Short struts brace a flying robot's motor arms against a thin rod that crosses the top of its cage. This part joins a strut to that rod. The datum is the cross-rod's axis, with z pointing away from the strut.

- Cross-rod: 1.5 mm carbon, running through along y. It is pushed through three of these parts in one go, once they are on their struts.
- Strut: 2.5 mm carbon, along z, square to the cross-rod; its end stops at z −2.6.
- Load: up to 14 N along the strut, push or pull, in fast spin. The motor pulls 28 mm ahead of the strut and 45 mm below the cross-rod, and strut and motor arm share that twist. If the strut took it all, the part would also see 14 × 28 / 45 = 8.7 N sideways, along x.
- Both rods are glued.
- It spins 155 mm from the cage's axis, so mass counts.
- Fifteen a year.

Two glued sockets at right angles do the job. A sleeve 4 mm round and 8 mm long sits on the cross-rod, with a 1.7 mm hole drilled right through from both ends. Below it, a 4.5 mm stem takes the strut in a 2.7 mm hole, 7 mm deep. A ball of the stem's diameter blends the two.

The strut's glue has π × 2.5 × 7 = 55 mm², so 14 N is only 0.25 MPa. The stem's 0.9 mm wall sees about 1.4 MPa. The thin cross-rod twists easily, so the side load bends the stem as if from a hinge: 8.7 × 2.6 = 23 N mm at the strut's end, on a section modulus of 7.8 mm³, adds about 3 MPa. Together that's about a tenth of PA12's strength. The strut hole's drill point still leaves nearly 1 mm under the cross-rod's hole, so the two don't break into each other.

Every mouth has a 0.3 mm lead-in, because the cross-rod is threaded through several of these in one push.

The part is printed in PA12 powder, lying on its side, so that the strut pulls along the layers and not across them.

The part in CadQuery (millimetres):

```python
"""Strut eye."""

import math
import cadquery as cq

GLUE = 0.2  # every printed socket is drilled this much wider than its rod
LEAD_IN, DRILL_POINT = 0.3, 118
RUNG_ROD = 1.5
STRUT_ROD = 2.5
STRUT_SOCKET_D = 4.5
STRUT_DEPTH = 7
EYE_D, EYE_L, EYE_DROP = 4, 8, 2.6  # the sleeve on the rung; from the rung's axis to the strut's end

eye = (
    cq.Workplane("XZ")
    .circle(EYE_D / 2)
    .extrude(EYE_L / 2, both=True)
    .union(cq.Workplane("XY").sphere(STRUT_SOCKET_D / 2))
    .union(cq.Workplane("XY").circle(STRUT_SOCKET_D / 2).extrude(-EYE_DROP - STRUT_DEPTH))
)

# the rung's hole, with a lead-in at both ends
eye = (
    eye.faces(">Y")
    .workplane(origin=(0, 0, 0))
    .hole(RUNG_ROD + GLUE)
    .faces("<Y or >Y")
    .edges(cq.selectors.RadiusNthSelector(0))
    .chamfer(LEAD_IN)
)

# the strut's socket, with its lead-in, and the drill's point beyond its depth
r = (STRUT_ROD + GLUE) / 2
point = r / math.tan(math.radians(DRILL_POINT / 2))
mouth = -EYE_DROP - STRUT_DEPTH
socket = (
    cq.Workplane("XZ")
    .polyline([
        (0, mouth),
        (r + LEAD_IN, mouth),
        (r, mouth + LEAD_IN),
        (r, -EYE_DROP),
        (0, -EYE_DROP + point),
    ])
    .close()
    .revolve(360, (0, 0, 0), (0, 1, 0))
)

result = eye.cut(socket)
```
